Design the top cover for the head of a radiotherapy machine. Origin at the isocentre, z toward the head's crown, y toward the stand.

It sits on a rim at z = 776, 1,050 mm wide, with a semicircular front about the z axis and straight sides behind. The next cover starts at y = 543. Inside is a lead shield with its flat top, 110 mm across, at z = 1,332 and its shoulder at radius 188, z = 1,240. As the head swings under the couch, the floor there lies 1,370 mm from the isocentre.

A capacitive mat bonded inside, between z = 820 and 1,060, must sense a hand through the cover. Four ball studs, on blocks bonded inside the cover, point down into sockets in the rim and locate the cover. One lock block on each side, at y = 110, takes a countersunk M4 screw about 19 mm above the rim.

Ten a year, wiped with disinfectant, no budget for a steel mould.

The mat decides the material: a metal skin would hide the hand from it. ABS sheet is transparent to its field, and at ten a year it can be formed over a simple tool.

Forming wants draft and soft corners. The flanks lean in by 16° from the rim, so the cover lifts off its tool, and the shoulder has a radius of 150 mm. From there the shape closes as a second, flatter cone to the crown. Toward the stand it runs out into a falling ridge that meets the next cover.

The wall is 4 mm. With the crown at z = 1,340, its inside clears the shield by 4 mm on the axis, by 3.5 at the front edge of the shield's flat top and by only about 2 at the rear edge, where the ridge already falls, and its outside passes the floor by 30, so there is little to spare either way.

The cover is trimmed at z = 776.5 and y = 540. One countersunk hole in each flank takes the locking screw flush, and nothing stands out to catch a patient.

CAD program (CadQuery, mm):

```python
"""Dome."""

import math
import cadquery as cq

ISO_H = 1330
HALF_W = 525
FLANK_ANGLE = 16
COVER_T = 4
TRIM = 60
HOOD_Z = 776
CROWN_Z = 1340
HEAD_SEAM_Y = 540
BACK_Y = 1550
COVER_FOOT = HOOD_Z + 0.5
CROWN_R = 200
HOOD_ROWS = [(0, 1055, CROWN_Z, 115, 150), (150, 1048, 1327, 122, 150), (620, 975, 1150, 190, 150), (1150, 885, 985, 250, 120), (BACK_Y, 825, 865, 295, 40), (BACK_Y + TRIM, 815, 846, 302, 26)]
DOME_LOCK, LOCK_H = 110, 30
LOCK_THREAD = 4
CLEARANCE = {3: 3.4, 4: 4.5, 5: 5.5, 6: 6.6, 8: 9, 10: 11, 12: 13.5, 16: 17.5, 20: 22}


def rounded(y, corners, inset=0.0):
    """A convex outline at y through anticlockwise corners (u, v) or (u, v, radius), with every side moved in by inset."""
    points, ends = [cq.Vector(c[0], c[1], 0) for c in corners], []
    for k, corner in enumerate(corners):
        before = (points[k] - points[k - 1]).normalized()
        after = (points[(k + 1) % len(points)] - points[k]).normalized()
        turn = before.getAngle(after)
        inward = cq.Vector(0, 0, 1).cross(before + after).normalized()
        tip = points[k] + inward * (inset / math.cos(turn / 2))
        radius = corner[2] - inset if len(corner) > 2 else 0
        lead = radius * math.tan(turn / 2)
        ends.append((tip - before * lead, tip + inward * (radius / math.cos(turn / 2) - radius), tip + after * lead))
    outline = cq.Workplane("XZ", origin=(0, y, 0)).moveTo(ends[-1][2].x, ends[-1][2].y)
    for start, middle, end in ends:
        outline = outline.lineTo(start.x, start.y)
        if (end - start).Length > 1e-6:
            outline = outline.threePointArc((middle.x, middle.y), (end.x, end.y))
    return outline.close()


def both_sides(half):
    """The right half of an outline, listed upward, closed by its mirror image."""
    return [*half, *[(-c[0], *c[1:]) for c in reversed(half)]]


def flank(depth):
    """Half the gantry's width, so far from a cover's rim."""
    return HALF_W - depth * math.tan(math.radians(FLANK_ANGLE))


def hood_half(shoulder, top, crown, radius):
    """The right half of a hood section, listed upward."""
    return [(flank(-TRIM), HOOD_Z - TRIM), (flank(shoulder - HOOD_Z), shoulder, radius), (crown, top, CROWN_R)]


def hood_body(inset):
    """The top of head and arm: a two-cone dome that runs out in a falling ridge."""
    sections = [rounded(y, both_sides(hood_half(*row)), inset).val() for y, *row in HOOD_ROWS]
    ridge = cq.Workplane(obj=cq.Solid.makeLoft(sections))
    # The side on the axis starts out by inset, so that it ends up at x = 0
    half = [(-inset, HOOD_Z - TRIM), *hood_half(*HOOD_ROWS[0][1:]), (-inset, CROWN_Z)]
    dome = rounded(0, half, inset).revolve(180, (0, 0, 0), (0, -1, 0))
    return ridge.union(dome)


def lock_hole():
    """The countersunk hole for the lock's screw in the right flank."""
    r, head = CLEARANCE[LOCK_THREAD] / 2, 1.12 * LOCK_THREAD
    angle = math.radians(FLANK_ANGLE)
    up = LOCK_H - 10
    seat = (HALF_W - COVER_T / math.cos(angle) - up * math.sin(angle), DOME_LOCK, HOOD_Z + up * math.cos(angle))
    return (
        cq.Workplane("XZ")
        .polyline([(0, -1), (r, -1), (r, COVER_T - head + r), (head + 1, COVER_T + 1), (0, COVER_T + 1)])
        .close()
        .revolve(360, (0, 0, 0), (0, 1, 0))
        .rotate((0, 0, 0), (0, 1, 0), 90 - FLANK_ANGLE)
        .translate(seat)
    )


def make_dome():
    # The wall of the cover, trimmed to its seams
    trim = (
        cq.Workplane("XY")
        .box(2 * (HALF_W + 1), HEAD_SEAM_Y + ISO_H, CROWN_Z + TRIM - COVER_FOOT, centered=(True, False, False))
        .translate((0, -ISO_H, COVER_FOOT))
    )
    cover = hood_body(0).cut(hood_body(COVER_T)).intersect(trim)
    hole = lock_hole()
    return cover.cut(hole).cut(hole.mirror("YZ"))


result = make_dome()
```
